The front end of a toy steam locomotive's barrel is a separate piece, the smokebox. It carries the chimney and should look a little stouter than the boiler behind it. Datum: the barrel's axis at the joint with the boiler.

- The boiler is 48 mm across. A tenon on its end, 15.8 mm across and 20 mm long, reaches forward along the axis.
- A flat bed 30 mm wide lies 25 mm below the axis and runs 49 mm forward. It must set this piece, and so the chimney, upright.
- The chimney's round foot, 18.9 mm across and 11.5 mm long, stands upright 16 mm forward and sinks in fully at the crown.
- The chassis ends 54 mm forward.
- A child may pull the chimney upward with 90 N.
- 5,000 a year, for indoor use.

Beech rod turned to 52 mm gives a 2 mm step all round the boiler. The length is 52.5 mm, and the ends are rounded by 1.5 mm.

The bed has to set the piece upright, so I rout a flat 25 mm below the axis, 14.3 mm wide. The bore for the tenon is 16 mm, which leaves 0.2 mm of play: the flat can settle without the tenon forcing it. The bore is 20.5 mm deep, so the tenon's end does not hold the joint open.

The chimney's socket is 19 mm across and 12 mm deep, drilled square to the flat. It lies directly above the tenon bore, with 26 − 12 − 8 = 6 mm of wood between them. A 90 N pull puts only about 0.13 MPa on the glued flat.

A turned groove, 1 mm wide and 0.6 mm deep near the front, marks the smokebox door.

CAD program (OpenSCAD, mm):

```openscad
// Smokebox.

$fn = 96;

GLUE_ROOM = 0.5;  // room beyond the end of a tenon
CAB_X = 10.5;
CAB_L = 84.5;
CAB_END = CAB_X + CAB_L;
BOILER_L = 98;
SMOKEBOX_D = 52;
SMOKEBOX_L = 52.5;
BARREL_EDGE = 1.5;
DOOR_T = 2;
GROOVE_W = 1;
GROOVE_DEPTH = 0.6;
AXIS_H = 35;
STEP_H = 10;
TENON_D = 16;
FRONT_TENON = 20;
SOCKET = 12;
SMOKEBOX_X = CAB_END + BOILER_L;
CHIMNEY_X = 209;
FOOT_D = 19;

r = SMOKEBOX_D / 2;
groove_end = SMOKEBOX_L - DOOR_T;
eps = 0.01;

// Half section: radius along x, length along y.
module barrel_profile() {
    difference() {
        hull() {
            square([r - BARREL_EDGE, SMOKEBOX_L]);
            for (y = [BARREL_EDGE, SMOKEBOX_L - BARREL_EDGE])
                translate([r - BARREL_EDGE, y])
                    circle(r = BARREL_EDGE);
        }
        translate([r - GROOVE_DEPTH, groove_end - GROOVE_W])
            square([GROOVE_DEPTH + eps, GROOVE_W]);
    }
}

module barrel() {
    rotate([0, 90, 0])
        rotate_extrude($fn = 192)
            barrel_profile();
}

module below_step() {
    translate([-2 * SMOKEBOX_L, -SMOKEBOX_D, STEP_H - AXIS_H - r])
        cube([4 * SMOKEBOX_L, 2 * SMOKEBOX_D, r]);
}

module tenon_hole() {
    translate([-eps, 0, 0])
        rotate([0, 90, 0])
            cylinder(d = TENON_D, h = FRONT_TENON + GLUE_ROOM + eps);
}

module chimney_socket() {
    translate([CHIMNEY_X - SMOKEBOX_X, 0, r - SOCKET])
        cylinder(d = FOOT_D, h = SOCKET + eps);
}

difference() {
    barrel();
    below_step();
    tenon_hole();
    chimney_socket();
}
```
